Crews lengthen the frame of a glass lifter on site by sliding one square tube out of another and locking it again. This part goes through both tubes at the lock, round an M10 bolt with a 20 mm washer under its nut.

Datum: the top face of the outer tube. That tube is 60 mm high with 4 mm walls; the inner one is 50 mm with 4 mm walls and has about 1 mm of play on each side. All holes are 16.5 mm, on one vertical line. The bolt goes in from above, with its nut below.

With the frame hanging on end and half the pads failed, the joint carries up to 3 kN along the tubes. Tightening the bolt must not squash them. The part must not drop through while the bolt is out, since the work is done at arm's length, outdoors. 800 a year.

The bolt needs something solid to clamp, or it would pull the tubes' walls together. A sleeve a little longer than the outer tube is high does that. It reaches 61.15 mm down from the top face, so the washer below meets the sleeve 1.15 mm before it could touch the tube.

A collar, 20 mm across and 2 mm thick, rests on the top face. The sleeve therefore hangs in place without its bolt.

The outside is 16 mm, for an easy fit in the 16.5 mm holes, and the bore is 11 mm for the M10 bolt. The tubes bear on the smooth sleeve and not on a thread. In double shear its 106 mm² see 3,000 / 212 = 14 MPa, so S355 is ample. It is turned and parted off from thick precision tube, which saves drilling a deep bore. The lower end has a 0.5 mm chamfer to find the inner tube's holes. Zinc plating keeps it free to pull out.

The model, in CadQuery:

```python
"""Lock sleeve. It hangs in the rail by its collar until the bolt is in; origin under the collar."""

import cadquery as cq

BOLT_SLEEVE_D, BOLT_SLEEVE_L = 16, 61.15
LOCK_COLLAR_D, LOCK_COLLAR_T = 20, 2
CLEAR = {3: 3.4, 4: 4.5, 5: 5.5, 6: 6.6, 8: 9, 10: 11}

result = (
    cq.Workplane("XY")
    .circle(BOLT_SLEEVE_D / 2)
    .extrude(-BOLT_SLEEVE_L)
    .faces("<Z")
    .chamfer(0.5)
    .union(cq.Workplane("XY").circle(LOCK_COLLAR_D / 2).extrude(LOCK_COLLAR_T))
    .cut(
        cq.Workplane("XY", origin=(0, 0, -BOLT_SLEEVE_L))
        .circle(CLEAR[10] / 2)
        .extrude(BOLT_SLEEVE_L + LOCK_COLLAR_T)
    )
)
```
